A laser module, 6 mm across and 10 mm long, has to look out of a ball toy through a slot. Please design what holds and aims it and keeps the inside of the toy out of sight behind the slot.

Datum: the ball's lowest point, z up, with the slot facing -y. The beam passes (0, -41.4, 52.2) and dips 20° outward. The slot is 5.4 mm wide and 11.6 mm high in a white shell with an inside radius of 40.8 mm about z 42.5. Ribs and the shell's lip give a ledge at z 44.3. Two guides stand 13.3 mm apart up to z 51, with hooks behind y -34.7. The part goes in from above, before the upper shell closes over it.

A drum of radius 25.4 mm turns its back to it, up to z 57. The module weighs 1.2 g, so loads are slight. Quantity: 50,000 a year.

The aim must come from the piece itself, not from the assembler. The ledge, the guides and a flat back at y -34.8 set its place, and its tube is moulded at 20 degrees to them. I mould it in black ABS, so that the slot looks dark; ABS also cements to an ABS shell.

The front follows the shell at a radius of 40.6 mm, 0.2 mm inside it, and covers the whole slot. It is 1.2 mm thick, save at the upper edge of the module's step, where the bore leaves 0.6 mm; that is enough for 1.2 g. The back is hollowed out, but the walls are not even: the sides are 1.05 mm, while the foot under the hollow is a wedge, 2 mm thick in front and 3.6 mm at the back, because its underside lies at 20 degrees to the hollow. As drawn, the underside can sink as that wedge cools, and the aim with it; a longer cooling time does not cure that. The hollow's floor must run level instead, 1.2 mm above the underside: it then opens toward the back, and its core still draws along the beam.

The tube has a 6.1 mm bore, 6.5 mm deep, with a countersunk mouth. The module is glued in against a step 5.5 mm behind the ball's surface, and its tail stays free for the wires. In front of the step the beam leaves through a 4.2 mm aperture that widens outward. Tube, bore and hollow all lie along the beam, so the mould opens that way without a slide.

CAD program (FreeCAD, mm):

```python
"""Laser holder. A black cup that backs the slot and aims the laser.

The origin is where the beam leaves the ball, at (0, -41.4, 52.2) from the ball's lowest point; z runs up the beam into the ball, and y points down.
"""

import math
import FreeCAD as App
import Part
from FreeCAD import Vector

BALL_R = 42.5
SEAM_Z = BALL_R
WALL = 1.7
INNER_R = BALL_R - WALL
LAP_H = 1.8
DRAFT = 0.6
RIB = 1.1
LEAD_IN = 0.3
SLOT_Z = 52.2
LASER_DIP = 20
LASER_D = 6
LASER_SETBACK = 5.5
APERTURE_D = 4.2
HOLDER_W, HOLDER_TOP, HOLDER_BACK_Y, HOLDER_T, HOLDER_TUBE_L = 12.8, 5.2, -34.8, 1.2, 12
HOLDER_R = INNER_R - 0.2
SLOT_Y = -math.sqrt(BALL_R**2 - (SLOT_Z - SEAM_Z) ** 2)
BEAM = App.Placement(Vector(0, SLOT_Y, SLOT_Z), App.Rotation(Vector(1, 0, 0), LASER_DIP - 90))  # z runs up the beam into the ball, y points down


def ball(radius, z=SEAM_Z):
    """A sphere about the ball's centre."""
    sphere = Part.makeSphere(radius)
    sphere.Placement = App.Placement(Vector(0, 0, z), App.Rotation(Vector(0, 0, 1), 110))
    return sphere


def in_beam(shape):
    """The shape as seen from the beam's frame."""
    return shape.transformed(BEAM.inverse().toMatrix())


def post(d, root, end, at=(0, 0), draft=DRAFT):
    """A drafted boss or core pin from the height root to its free end, where it is d across."""
    height = abs(end - root)
    return Part.makeCone(d / 2 + height * math.tan(math.radians(draft)), d / 2, height, Vector(*at, root), Vector(0, 0, end - root))


def rounded_rectangle(length, width, corner, at, z):
    """A rectangular wire with rounded corners, centred on at."""
    x, y = length / 2 - corner, width / 2 - corner
    centres = [(x, y), (-x, y), (-x, -y), (x, -y)]
    arcs = [
        Part.makeCircle(corner, Vector(at[0] + cx, at[1] + cy, z), Vector(0, 0, 1), 90 * i, 90 * (i + 1))
        for i, (cx, cy) in enumerate(centres)
    ]
    edges = []
    for i, arc in enumerate(arcs):
        following = arcs[(i + 1) % 4]
        start = arc.valueAt(arc.LastParameter)
        end = following.valueAt(following.FirstParameter)
        edges += [arc, Part.makeLine(start, end)]
    return Part.Wire(edges)


def block(length, width, root, end, at=(0, 0), corner=1):
    """A drafted rib or pocket, length x width at its free end."""
    grow = abs(end - root) * math.tan(math.radians(DRAFT))
    free_end = rounded_rectangle(length, width, corner, at, end)
    base = rounded_rectangle(length + 2 * grow, width + 2 * grow, corner + grow, at, root)
    return Part.makeLoft([free_end, base], True, True)


def lead_in(d, mouth, way, at=(0, 0)):
    """The countersink at the mouth of a hole that runs up (1) or down (-1)."""
    return Part.makeCone(d / 2 + LEAD_IN, d / 2 - LEAD_IN, 2 * LEAD_IN, Vector(*at, mouth), Vector(0, 0, way))


def holder_pocket():
    """The hollow in the back of the laser holder."""
    return block(HOLDER_W - 2 * HOLDER_T, 9.6, 16, -6, (0, 1.4), corner=0.8).common(in_beam(ball(HOLDER_R - HOLDER_T)))


holder = block(HOLDER_W - 0.3, 16, 16, -6, (0, 8 - HOLDER_TOP), corner=1)
holder = holder.common(in_beam(ball(HOLDER_R)))
holder = holder.common(in_beam(Part.makeBox(40, 20, 30, Vector(-20, HOLDER_BACK_Y - 20, SEAM_Z + LAP_H))))
holder = holder.cut(holder_pocket())
holder = holder.fuse(post(LASER_D + 2 * RIB, -2, HOLDER_TUBE_L, draft=1).common(in_beam(ball(HOLDER_R - HOLDER_T / 2)))).removeSplitter()
holder = holder.cut(post(LASER_D + 0.1, HOLDER_TUBE_L, LASER_SETBACK))
holder = holder.cut(lead_in(LASER_D + 0.1, HOLDER_TUBE_L, -1))
holder = holder.cut(post(APERTURE_D, -3, LASER_SETBACK, draft=2))

result = holder.removeSplitter()
Part.show(result)
```
